- This panel is the rear outlet of a pool robot. It should throw the pump's jet backward and up, so that the reaction presses the robot down.
- Flow: 15 m³/h, from a duct 98 mm wide inside, centred on x = 0.
- Datum: x from the centre plane, y forward from mid-wheelbase, z from the floor; mm.
- It rides on the lid: two 4.2 mm screws from below at (±92, −90), lid bosses ending at z 269. The lid turns 100° about y −146, z 249.5.
- Body below: seam plane z = 200 − 0.28y, with a trough round the hinge line for what swings down: radius 18.5 mm out to x ±30, falling to 8.8 mm at x ±122. Its front wall, at y −139, stops the lid. Shell in front: seam through (y, z) (−126.5, 235.4) and (−61.5, 272.6). Neither may rub.
- The shell's seven ribs, 7.6 mm apart in height, must run on across it.
- Sun and chlorinated water; 30,000 a year.

Here the styling ribs can do the work of vanes. The seven ribs run on across the panel, and six slots open between and above them, from 72 mm wide at the bottom to 94 mm at the top.

The vanes are 1.5 mm thick and lean 55°, so the water leaves steeply upward. Five slots are about 7 mm clear and the top one 4 mm, roughly 3,400 mm² in all. At 15 m³/h that gives 1.2 m/s and a thrust of about 5 N, of which 4 N points down.

ASA suits the sun, and one moulding gives ribs and vanes together. Each slot has a half that opens upward and a half that opens downward, so core and cavity shut on each other and no slide is needed.

Two ears reach forward under the lid, with cups that take the lid's screw bosses. The lower edge stands 0.3 mm off the body. It lies 18 mm behind the hinge, so as the lid opens it dips almost 10 mm below the seam; there it clears only because of the body's trough, with about 0.3 mm to spare.

The model, in FreeCAD:

```python
"""Louvre panel."""

import math
import FreeCAD as App
import Part
from FreeCAD import Vector

WALL = 2.8
DRAFT, LEAST_DRAFT = 0.7, 0.55
CLEAR = 4.6
SEAT = 2.5  # plastic under a screw's head
BAND_TOP = (200, 0.28)
SHELL_LOW_PLAN = (-164, 135, -164, 173.4, 60, 165.4, 190, 206)
SHELL_TOP, SHELL_TOP_PLAN = (255.4, 0.28), (-114, 123, -116, 149, 60, 154, 174, 186)
SHELL_RIBS, SHELL_RIB_FIRST, SHELL_RIB_PITCH = 7, 2.6, 7.6
SEAM = [(-126.5, 235.4), (-61.5, 272.6)]  # y, z: between the louvre panel and the shell
LOUVRE_HALF = (36, 46.8)  # half widths of the lowest and highest slot
VANE_ANGLE, VANE_T, VANE_INSET = 55, 1.9, 9  # the vanes throw the jet up, which holds the robot down
SHORT_SCOOP = 12  # beside the louvres
GAP, LOUVRE_GAP = 0.6, 0.3  # between the lid and its neighbours, and under the louvre panel
BAY_HALF = 120
BAY_REAR = -119
LOUVRE_SCREWS, LOUVRE_SCREW_Z = [(-92, -90), (92, -90)], 269
HINGE = Vector(-146, 249.5, 0)
BASKET_Z = (47.4, 232)


def lean(height, draft=DRAFT):
    return abs(height) * math.tan(math.radians(draft))


def polygon(points):
    """A closed wire through the points."""
    points = [Vector(*p) for p in points]
    return Part.makePolygon(points + points[:1])


def frame(x0, x1, y0, y1, z):
    return polygon([(x0, y0, z), (x1, y0, z), (x1, y1, z), (x0, y1, z)])


def block(x0, x1, y0, y1, z0, z1, draft=DRAFT):
    """A block that has its sizes at z0 and narrows toward z1."""
    d = lean(z1 - z0, draft)
    return Part.makeLoft([frame(x0, x1, y0, y1, z0), frame(x0 + d, x1 - d, y0 + d, y1 - d, z1)], True, True)


def drawn_in(corners, by):
    """A polygon's corners, with each side moved inward."""
    points = [Vector(p[0], p[1], 0) for p in corners]
    sides = list(zip(points, points[1:] + points[:1]))
    inward = math.copysign(1, sum(a.cross(b).z for a, b in sides))
    normals = []
    for a, b in sides:
        side = (b - a).normalize()
        normals.append(Vector(-side.y * inward, side.x * inward, 0))
    return [p + (m + n) * (by / (1 + m.dot(n))) for p, m, n in zip(points, normals[-1:] + normals, normals)]


def prism(corners, z0, z1, draft=0):
    """A prism on a polygon that has its corners at z0 and narrows toward z1."""
    base = polygon([(p[0], p[1], z0) for p in corners])
    if not draft:
        return Part.Face(base).extrude(Vector(0, 0, z1 - z0))
    return Part.makeLoft([base, polygon([(p.x, p.y, z1) for p in drawn_in(corners, lean(z1 - z0, draft))])], True, True)


def across(outline, x0=-300, x1=300):
    """A side view, (y, z) corners, drawn across the robot."""
    return Part.Face(polygon([(x0, p[0], p[1]) for p in outline])).extrude(Vector(x1 - x0, 0, 0))


def both(half):
    """A whole outline from its right half."""
    return [*half, *[(-x, y) for x, y in reversed(half) if x]]


def pair(*shapes):
    return [*shapes, *[s.mirror(Vector(0, 0, 0), Vector(1, 0, 0)) for s in shapes]]


def polar(r, angle):
    return r * math.cos(math.radians(angle)), r * math.sin(math.radians(angle))


def slope(level, lift=0):
    tilt = App.Rotation(Vector(1, 0, 0), -math.degrees(math.atan(level[1])))
    return App.Placement(Vector(0, 0, level[0] + lift), tilt)


def height(level, y):
    return level[0] - level[1] * y


def over(level, lift=0):
    """All that lies above a seam's plane."""
    return Part.makeBox(800, 800, 400, Vector(-400, -400, 0)).transformed(slope(level, lift).toMatrix())


def under(level, lift=0):
    return Part.makeBox(800, 800, 400, Vector(-400, -400, -400)).transformed(slope(level, lift).toMatrix())


def well(at, mouth, end):
    """A cup that takes the lid's boss, with the screw's head under its end: the cup, and its core."""
    x, y = at
    r = 5.2 + lean(mouth - end, 1.2)
    seat = end + SEAT
    cup = Part.makeCone(7.4, r + 2.2, mouth - end, Vector(x, y, end))
    head = Part.makeCone(5.2, r, mouth + 1 - seat, Vector(x, y, seat))
    hole = Part.makeCylinder(CLEAR / 2, SEAT + 1, Vector(x, y, end - 1))
    return cup, head.fuse(hole)


def plan_wire(plan, level, inset=0):
    """A plan, laid on a sloping plane."""
    rear, xr, yr, wide, middle, xf, yf, front = plan
    rear, wide, front = rear + inset, wide - inset, front - inset
    xr, yr, xf, yf = xr - 0.9 * inset, yr + 0.9 * inset, xf - 0.9 * inset, yf - 0.9 * inset
    back = [(0, rear), (0.7 * xr, rear), (xr, yr), (xr, yr), (wide, (middle + yr) / 2), (wide, middle)]
    nose = [(wide, middle), (wide, (middle + yf) / 2), (xf, yf), (xf, yf), (0.6 * xf, front), (0, front)]
    quarters = [back, nose, [(-x, y) for x, y in nose[::-1]], [(-x, y) for x, y in back[::-1]]]
    edges = []
    for quarter in quarters:
        curve = Part.BezierCurve()
        curve.setPoles([Vector(x, y, height(level, y)) for x, y in quarter])
        edges.append(curve.toShape())
    return Part.Wire(edges)


def blend(a, b, share):
    return tuple(u + (v - u) * share for u, v in zip(a, b))


def shell_wire(share, rise, inset=0):
    return plan_wire(blend(SHELL_LOW_PLAN, SHELL_TOP_PLAN, share), (BAND_TOP[0] + rise, BAND_TOP[1]), inset)


SHELL_H = SHELL_TOP[0] - BAND_TOP[0]
RIB_RISES = [SHELL_RIB_FIRST + k * SHELL_RIB_PITCH for k in range(SHELL_RIBS)]


def shell_hull(inset=0, past=0.1):
    return Part.makeLoft([shell_wire(t, t * SHELL_H, inset) for t in (-past, 1 + past)], True, True)


def ribbed_hull():
    """The ribbed outside that panel and shell share. Each rib is a ledge over an upright face, so it leaves the mould upward."""
    steps = [(0, 0)]
    for rise in RIB_RISES:
        share = rise / SHELL_H
        steps += [(share - 0.036, rise - 1.9), (share - 0.033, rise + 0.5), (share + 0.018, rise + 1)]
    return Part.makeLoft([shell_wire(*step) for step in [*steps, (1, SHELL_H)]], True, True)


def behind_seam(gap):
    a, b = (Vector(y - gap, z + gap, 0) for y, z in SEAM)
    a, b = a - (b - a) * 2, b + (b - a) * 2
    return across([a, b, (-300, b.y), (-300, a.y)])


def between_ribs(k):
    """From and to which rise the wall is bare between rib k and the next."""
    return RIB_RISES[k] + 1.3, min(RIB_RISES[k] + SHELL_RIB_PITCH - 1.2, SHELL_H - 1.4)


def crest(k):
    """Where rib k stands out furthest at the rear, (y, z)."""
    y = blend(SHELL_LOW_PLAN, SHELL_TOP_PLAN, RIB_RISES[k] / SHELL_H - 0.033)[0]
    return Vector(y, height(BAND_TOP, y) + RIB_RISES[k] + 0.5, 0)


def louvre_half(k):
    return blend(LOUVRE_HALF[:1], LOUVRE_HALF[1:], k / (SHELL_RIBS - 2))[0]


def louvre_scoops():
    """At the right end of each slot the wall dips toward it."""
    def wall(x, rise):
        plane = Part.Plane(Vector(x, 0, 0), Vector(1, 0, 0))
        return min(p.Y for e in shell_wire(rise / SHELL_H, rise).Edges for p in e.Curve.intersectCS(plane)[0])
    scoops = []
    for k in range(SHELL_RIBS - 1):
        x0, x1, floors = louvre_half(k) - 1, louvre_half(k) + SHORT_SCOOP, []
        low, high = between_ribs(k + 1)
        for rise, depth in ((low, 1.3), (high - 0.9, -0.1)):
            corners = [(x0, wall(x0, rise) + depth), (x1, wall(x1, rise) - 0.2), (x1, wall(x1, rise) - 2), (x0, wall(x0, rise) - 2)]
            floors.append(polygon([(x, y, height(BAND_TOP, y) + rise) for x, y in corners]))
        scoops.append(Part.makeLoft(floors, True, True))
    return scoops


def louvre_slots():
    """Six slots that widen upward; the ribs run on between them as vanes. Each has a half that opens up, and one that opens down."""
    down, thick = Vector(*polar(1, -VANE_ANGLE), 0), Vector(*polar(VANE_T, 90 - VANE_ANGLE), 0)
    edges = [*[crest(k) + Vector(0.5, 0, 0) for k in range(2, SHELL_RIBS)], crest(SHELL_RIBS - 1) + Vector(5.4, 2.6, 0)]
    uppers, lowers = [], []
    for k, edge in enumerate(edges):
        half, sill = louvre_half(k), crest(k + 1) + thick
        foot = sill + down * ((edge.x - sill.x - 0.7) / down.x)
        upper = across([sill - down * 4, foot, edge, edge + Vector(0.3, 5, 0)])
        uppers.append(upper.common(block(-half - 0.1, half + 0.1, -190, -90, edge.y + 8, foot.y - 1)))
        lower = across([foot, foot - Vector(0.2, 7, 0), edge + down * 16, edge])
        lowers.append(lower.common(block(-half - 0.1, half + 0.1, -190, -90, foot.y - 8, edge.y + 1)))
    return uppers, lowers


def vane_block():
    """The panel is thicker where the vanes are cut from it."""
    (low, high), first, last = (half + VANE_T for half in LOUVRE_HALF), crest(1).x + 2.4, crest(SHELL_RIBS - 1).x
    plan = prism(both([(low + 0.6, first), (high + 0.2, last - 1), (high + 0.2, last + 9.6)]), 290, DUCT_RAMP[-1][1] + SEAT, LEAST_DRAFT)
    return plan.common(shell_hull(1.9)).common(under(SHELL_TOP).cut(shell_hull(VANE_INSET)))


DUCT_RAMP = [(BAY_REAR + 3, BASKET_Z[1]), *[(y, height(BAND_TOP, y) + 0.4) for y in (BAY_REAR, HINGE.x - 13.2)]]

between_ears = prism(both([(0, -200), (62, -200), (62, -104), (82, -78), (BAY_HALF, -72), (BAY_HALF, 0), (0, 0)]), 200, 330)
ears = under(SHELL_TOP).cut(under(SHELL_TOP, -WALL)).cut(between_ears)  # screwed to the lid
cups = [well(at, height(SHELL_TOP, at[1]) + 4, LOUVRE_SCREW_Z - SEAT) for at in LOUVRE_SCREWS]

panel = ribbed_hull().common(behind_seam(GAP / 3))
panel = panel.cut(shell_hull(3.1).cut(ears)).cut(under(BAND_TOP, LOUVRE_GAP))
panel = panel.fuse([vane_block(), *[cup.cut(over(SHELL_TOP, -WALL / 2)) for cup, _ in cups]])
panel = panel.cut([*[core for _, core in cups], *[half for halves in louvre_slots() for half in halves]])
panel = panel.cut(pair(*louvre_scoops()))

result = panel.removeSplitter()
Part.show(result)
```
